A robot track stands on 16 feet. Under each foot lies a piece that ties it to the concrete. Positions are x along the track from the foot's middle, and y outward from the track's centre plane.
- The foot covers x ±110, y 380 to 620 mm. Its underside is 30 mm above the floor; keep at least 4 mm of that for shims.
- An M20 hold-down bolt comes down through the foot at (−35, 555). It ends 25 mm below the foot's underside.
- An M20 levelling screw presses down at (45, 555).
- It is fixed to the concrete from above, and only once the track stands, past a beam whose outer face is at y 450.
- Worst load at the foot: 12 kN up, 34 kN down.
- Dry hall with graphite dust.
- 640 a year.

The anchors are drilled last, so their holes must lie clear of both foot and beam. I put four holes for M16 anchors at x ±130 and y 515 and 595. Their 30 mm washers then pass the foot's edge by 5 mm, and they stand evenly about the line of the hold-down bolt. That makes the plate 300 × 250 mm.

It is 25 mm thick, which leaves 5 mm for shims and gives the M20 bolt 20 mm of thread, one diameter. Lifted by 12 kN between anchors 260 mm apart, it sees 12,000 × 95 × 165 / 260 = 723 Nm. If only the 120 mm around the bolt carries this, less the 20 mm hole, the stress is 723,000 / (100 × 25² / 6) = 69 MPa.

S235 bears that easily. A flat outline with five holes suits laser cutting, then drilling and tapping. The corners are rounded to 6 mm, and paint keeps off rust.

CAD program (CadQuery, mm):

```python
"""Floor plate."""

import cadquery as cq

CLEAR = {3: 3.4, 4: 4.5, 5: 5.5, 6: 6.6, 8: 9, 10: 11, 12: 13.5, 16: 17.5, 20: 22, 24: 26}
FOOT_Y = (380, 620)
FLOOR_W = 300
FLOOR_T = 25
JACK_Y = 555

ANCHOR = (-35, JACK_Y)

result = (
    cq.Workplane("XY", origin=(0, FOOT_Y[0] - 10, 0))
    .box(FLOOR_W, FOOT_Y[1] - FOOT_Y[0] + 10, FLOOR_T, centered=(True, False, False))
    .edges("|Z")
    .fillet(6)
    .faces(">Z")
    .workplane(origin=(0, 0, FLOOR_T))
    .pushPoints([ANCHOR])
    .hole(20)
    # for M16 anchors round the hold-down bolt and clear of the foot: the floor is drilled through them once the bed stands
    .faces(">Z")
    .workplane(origin=(0, JACK_Y, FLOOR_T))
    .rarray(FLOOR_W - 2 * 20, 120 - 2 * 20, 2, 2)
    .hole(CLEAR[16])
)
```
